The tray of a toy serving robot carries 100 g of unwrapped snacks, takes a 50 N push on its middle, and is pulled off by hand for washing. It rides on two level tongues, 10 mm either side of the centre, that stick 33 mm out of the column's rear face: each is 3.2 mm wide and 8.5 mm high near the column with 0.6° of taper, falls in height from 14.5 mm out to 3.5 mm at its tip, and has a notch 0.85 mm deep in its top that ends 29.2 mm out. The body below is 69 mm wide and reaches 47 mm back from the column, and the tray should stay over it; 50,000 a year.

Food decides the material: a food-grade copolyester, tough enough for a child's push, moulded in black.

The dish is 59 mm wide, 46 mm long and 4.8 mm high, with a 1.4 mm floor that meets the wall in a 0.6 mm radius. Its floor lies straight on the tongues, so the 50 N goes into them and hardly bends the tray. Its sides are straight. Three round notches in each, of 3.3 mm radius and 10 mm apart, would keep the dish from wiping clean: the wall would follow them, and between each two it would leave a pocket inside, 3.5 mm deep and only 1.4 mm wide at its end, with sharp upright corners that hold crumbs. Nothing needs such notches, and without them the upright inner corners have radii of about 5 and 6 mm.

Two sleeves under the floor, 12 mm long with walls of 1.0 to 1.3 mm, slide over the thick part of the tongues with 0.2 mm of play and keep the tray from tipping off. They follow the tongues' taper, so one slide of the mould can form both holes.

A bump 0.75 mm high over each notch has a ramp toward the column and a steep face behind. The tray clicks on with a push, and comes off when its free end is lifted.

The model, in CadQuery:

```python
"""Tray. The column's rear face is at y = -13, with +y leading away from it, and the tongues' tops are at z = 104.2. The tongues grow from a carriage inside the column."""

import math
import cadquery as cq

THIN = 1.2  # walls of the sleeves, before the play is taken off
DRAFT = 0.6
TRAY_Z, TRAY_H, TRAY_FLOOR = 104.2, 4.8, 1.4
TRAY_PLAN = (29.6, -12.4, 2000, 6, 33.2, 170, 7)
SLEEVE_YS, SLEEVE_PLAY, DETENT_Y, DETENT_H = (-11.4, 0.6), 0.2, 16, 0.75
CARRIAGE_YS = (-16.8, -14.8)
TONGUE_X = 10
TONGUE_T = 3.2
TONGUE_HS = (8.5, 3.5)
TONGUE_KNEE_Y = 1.5
SIDES = (-1, 1)


def lean(length, angle=DRAFT):
    return length * math.tan(math.radians(angle))


def span(middle, half):
    return middle - half, middle + half


def rib(xs, ys, zs):
    """A drafted block that has these sizes at its tip, which points down."""
    width, depth, length = (b - a for a, b in (xs, ys, zs))
    return (
        cq.Workplane("XY", origin=(sum(xs) / 2, sum(ys) / 2, zs[1]))
        .rect(width + 2 * lean(length), depth + 2 * lean(length))
        .extrude(-length, taper=DRAFT)
    )


def plan(sizes, z, inset=0.0):
    """A level outline with straight sides, crowned ends and round corners."""
    half, ends = sizes[0] - inset, (sizes[1:4], sizes[4:])
    outline = cq.Workplane("XY", origin=(0, 0, z))
    for out, (y, crown, r) in zip(SIDES, ends):
        y, crown, r = y - out * inset, crown - inset, r - inset
        turn = math.asin((half - r) / (crown - r))
        cx, cy = half - r, y - out * (crown - (crown - r) * math.cos(turn))
        (tx, ty), (mx, my) = [(cx + r * math.sin(a), cy + out * r * math.cos(a)) for a in (turn, turn / 2 + math.pi / 4)]
        start = (out * half, cy)
        outline = outline.moveTo(*start) if out < 0 else outline.lineTo(*start)
        outline = (
            outline.threePointArc((out * mx, my), (out * tx, ty))
            .threePointArc((0, y), (-out * tx, ty))
            .threePointArc((-out * mx, my), (-out * half, cy))
        )
    return outline.close()


def tongue_section(x, y, play=0.0):
    """A tongue of the carriage, cut across at its end, or at a y up to its knee."""
    less = lean(y - CARRIAGE_YS[1]) - play
    height, half = TONGUE_HS[0] - less if y <= TONGUE_KNEE_Y else TONGUE_HS[1], TONGUE_T / 2 - less
    return cq.Wire.makePolygon(
        [cq.Vector(x - half, y, TRAY_Z), cq.Vector(x + half, y, TRAY_Z), cq.Vector(x + half, y, TRAY_Z - height), cq.Vector(x - half, y, TRAY_Z - height)],
        close=True,
    )


def detent(x):
    """The tray clicks in over the ramp, and is lifted at its tip to come off."""
    low = TRAY_Z - DETENT_H
    return (
        cq.Workplane("YZ", origin=(x, 0, 0))
        .polyline([(DETENT_Y - 2, TRAY_Z), (DETENT_Y - 0.5, low), (DETENT_Y, low), (DETENT_Y, TRAY_Z)])
        .close()
        .extrude(TONGUE_T / 2, both=True)
    )


part = plan(TRAY_PLAN, TRAY_Z + TRAY_H).extrude(-TRAY_H, taper=1)  # straight sides, so that the dish wipes clean
part = part.faces("<Z").edges().fillet(0.5)
hollow = plan(TRAY_PLAN, TRAY_Z + TRAY_H, 1.1).extrude(-(TRAY_H - TRAY_FLOOR), taper=1)
hollow = hollow.faces("<Z").edges().fillet(0.6)
part = part.cut(hollow)
for s in SIDES:  # sleeves and detents for the tongues
    sleeve = rib(span(s * TONGUE_X, TONGUE_T / 2 + THIN), SLEEVE_YS, (TRAY_Z - TONGUE_HS[0] - THIN, TRAY_Z))
    tongue = cq.Solid.makeLoft([tongue_section(s * TONGUE_X, y, SLEEVE_PLAY) for y in (SLEEVE_YS[0] - 0.5, SLEEVE_YS[1] + 0.5)], True)
    part = part.union(sleeve.cut(cq.Workplane(obj=tongue))).union(detent(s * TONGUE_X))

result = part
```
